The head of a log grapple is a welded steel box. This part closes one flank of it and ties its plates together.

Measure from the top plate's inner face, the head's centre line and its middle plane.
- Four plates stand on the top plate, at 55 to 75 mm and 160 to 180 mm on both sides of the middle plane.
- Their edges leave the top plate 183 mm from the centre line and rise at 45° to a corner 90 mm out and 273 mm from the centre line, rounded to 36 mm. From there they run parallel to the centre line. The inner pair ends 180 mm out.
- The top plate spans 190 mm each side of the middle plane.
- Two 20 mm hoses, 36 mm apart, enter across the middle plane, 18.5 mm from the top plate.
- On each side of the middle plane, two cylinders together push the inner plate toward the top plate with 96 kN, while the outer one is pulled away as hard. The head's two flanks share this load equally.
- Outdoors, with knocks from trunks. 300 a year.

The flank has one 45° corner, so a single plate bent once covers it without a seam at the corner. I take 12 mm S355, laser-cut and bent on the brake to the plates' own 36 mm radius, three times the thickness.

The load passes from inner to outer plate as shear, 48 kN through each flank. Suppose the 95 mm flat beyond the bend carried it all: 48 kN / (95 × 12) = 42 MPa. The plates' middles are 105 mm apart, so each end also bends with 2.5 kN m, about 140 MPa. The sloping flat and the top plate take part of that.

It is 380 mm wide, which leaves 10 mm outside the outer plates for a fillet weld. The sloping end is cut square, so its outer corner touches the top plate.

The hoses get a notch in that end, 90 mm wide and 48 mm deep with 15 mm corners. It stays 10 mm clear of each inner plate.

CAD program (build123d, mm):

```python
"""Frame shoulder.

The top plate's inner face lies at x = HEAD_X, and x points away from it; y counts from the head's centre line, z from its middle plane.
"""

import math
from build123d import *

UP = (0, 0, 1)
HEAD_X = -475
TOP_H = 380
SHOULDER_T, BRAKE_R = 12, 36
SHOULDER_FACE = [(-275, 273), (-385, 273, BRAKE_R), (HEAD_X + 8.5, 191.5)]
HOSE_NOTCH = (90, 48, 15)  # the jaw hoses come in through a shoulder, clear of the rotator: width, depth, radius


def flat(point):
    return Vector(point[0], point[1])


def rounding(before, corner, after):
    """The arc that rounds a corner: its start, middle and end, and how far it turns to the left."""
    at, radius = flat(corner), corner[2] if len(corner) > 2 else 0
    back, on = (flat(before) - at).normalized(), (flat(after) - at).normalized()
    turn = math.atan2(on.cross(back).Z, -back.dot(on))
    if not radius:
        return at, at, at, turn
    reach = radius * abs(math.tan(turn / 2))
    return at + back * reach, at + (back + on).normalized() * (radius / math.cos(turn / 2) - radius), at + on * reach, turn


def outline(corners):
    """A face inside corners (x, y) or (x, y, radius)."""
    arcs = [rounding(corners[k - 1], corner, corners[(k + 1) % len(corners)]) for k, corner in enumerate(corners)]
    with BuildSketch() as sketch:
        with BuildLine():
            for (_, _, last, _), (start, middle, end, _) in zip(arcs[-1:] + arcs, arcs):
                if (start - last).length > 1e-4:
                    Line(last, start)
                if (end - start).length > 1e-4:
                    ThreePointArc(start, middle, end)
        make_face()
    return sketch.sketch


def beside(path, distance, closed=False):
    """The corners of the path that runs at a distance to the left of another."""
    corners = []
    for k, corner in enumerate(path):
        before, after = path[k - 1] if k or closed else None, path[(k + 1) % len(path)] if k + 1 < len(path) or closed else None
        ways = [(flat(b) - flat(a)).normalized() for a, b in ((before, corner), (corner, after)) if a and b]
        left = Vector(-(ways[0] + ways[-1]).Y, (ways[0] + ways[-1]).X) / (1 + ways[0].dot(ways[-1]))
        at = flat(corner) + left * distance
        radius = corner[2] - math.copysign(1, ways[0].cross(ways[-1]).Z) * distance if len(corner) > 2 else 0
        corners.append((at.X, at.Y, radius) if radius else (at.X, at.Y))
    return corners


def band(path, thickness):
    """The section of a bent or rolled plate about its middle line."""
    return outline(beside(path, thickness / 2) + beside(path, -thickness / 2)[::-1])


def straights(path):
    """The flat stretches of a bent plate, each from its start to its end."""
    arcs = [rounding(*path[k - 1:k + 2]) for k in range(1, len(path) - 1)]
    return list(zip([flat(path[0])] + [arc[2] for arc in arcs], [arc[0] for arc in arcs] + [flat(path[-1])]))


def facet(path, number, thickness):
    """The right-hand face of a flat stretch: x along the path, y up, z out of the plate."""
    start, end = straights(beside(path, -thickness / 2))[number]
    return Plane(start, end - start, (end - start).cross(Vector(UP))), (end - start).length


SHOULDER_PATH = beside(SHOULDER_FACE, -SHOULDER_T / 2)

face, length = facet(SHOULDER_PATH, 1, SHOULDER_T)
width, depth, radius = HOSE_NOTCH
with BuildPart() as shoulder:
    extrude(band(SHOULDER_PATH, SHOULDER_T), amount=TOP_H / 2, both=True)
    with BuildSketch(face):
        with Locations((length, 0)):
            RectangleRounded(2 * depth, width, radius)
    extrude(amount=-SHOULDER_T, mode=Mode.SUBTRACT)

result = shoulder.part
```
